A scrubbing robot's brush deck hangs on two parallel links, and an actuator lifts it. Two equal uprights on the steel deck plate carry the pins, all of 10 mm. The datum is the deck's top face, straight below the link pins, which sit 47 and 147 mm up. The actuator's pin is 112 mm up and 44 mm ahead when new brushes just touch the floor. From there the actuator runs on down by 16 mm and stands still; the deck must then be free to sink 16 mm as brushes wear and to rise 10 mm over bumps, along a path that leans 12 degrees to the rear as it rises. A snag puts 660 N on an upright's lower link pin, and a jammed lift 500 N on the actuator's pin. Wet surroundings. 4,000 a year, two per robot.

All the pins run across the robot, so each upright can be a flat plate, laser-cut from 6 mm S235 and welded to the deck by its lower edge. The same piece serves left and right. Bare S235 would rust in the wet, so the uprights are painted together with the deck after welding.

The actuator's pin runs in a slot, 10.2 mm wide with 26 mm of travel: 16 for wear and 10 for bumps. The slot leans 12 degrees, along the deck's own path, so the pin doesn't bind. With new brushes just touching, the pin is at the slot's upper end, which is also where it lifts the deck.

The link pins have plain 10.2 mm holes. Bearing pressure is low: 660 / (10 × 6) = 11 MPa. Thickness serves sideways stiffness instead, as the plate stands 163 mm high on one edge. The foot is 96 mm long and reaches forward under the slot, so the lifting force runs straight down into the weld. At least 9 mm of steel remains ahead of the slot.

The part in build123d (millimetres):

```python
"""Deck tower. Drawn in the x and z of the robot, which are the sketch's x and y: the nose points to -x, and the floor is at y = 0. The datum, on the deck's top below the link pins, is at (TOWER_X, DECK_TOP) = (-77.6, 73). The slot lies along the deck's path, and lets it rise and sink while it scrubs."""

import math
from build123d import *

PLATE = 6
WALL = 5
PAN_Z = 68
DECK_TOP = PAN_Z + WALL
LINK_X, LINK_LENGTH, LINK_DROP, LINK_Z = -195, 120, 25, (145, 245)  # fixed pins; the deck's pins lie LINK_DROP lower
LINK_ANGLE = math.degrees(math.asin(LINK_DROP / LINK_LENGTH))
TOWER_X = LINK_X + LINK_LENGTH * math.cos(math.radians(LINK_ANGLE))
PIN_HOLE = 10.2
LIFT_X = -122
LIFT_Z = (185, 400)
FLOAT, RISE = 16, 10  # after new brushes land the rod runs on in its slot, so that the deck can sink by FLOAT as they wear, and rise by RISE


def polar(radius, degrees):
    return radius * math.cos(math.radians(degrees)), radius * math.sin(math.radians(degrees))


def outline(points, radii=0):
    """A polygon with rounded corners: one radius for all, or one for each corner."""
    with BuildSketch() as sketch:
        with BuildLine():
            Polyline(*points, close=True)
        make_face()
        for point, radius in zip(points, radii if isinstance(radii, list) else [radii] * len(points)):
            if radius:
                fillet(sketch.vertices().sort_by_distance((*point, 0))[0], radius)
    face = sketch.face()
    return face if face.normal_at().Z > 0 else -face


foot = DECK_TOP
with BuildPart() as tower:
    with BuildSketch():
        add(outline([(-146, foot), (-50, foot), (TOWER_X + 16, 140), (TOWER_X + 16, 236), (TOWER_X - 18, 236), (-140, 198)], [0, 0, 30, 12, 12, 12]))
        with Locations(*((TOWER_X, z - LINK_DROP) for z in LINK_Z)):
            Circle(PIN_HOLE / 2, mode=Mode.SUBTRACT)
        with Locations(Vector(LIFT_X, LIFT_Z[0]) - Vector(*polar((FLOAT + RISE) / 2, 90 - LINK_ANGLE))):
            SlotCenterToCenter(FLOAT + RISE, PIN_HOLE, rotation=90 - LINK_ANGLE, mode=Mode.SUBTRACT)
    extrude(amount=PLATE)

result = tower.part
```
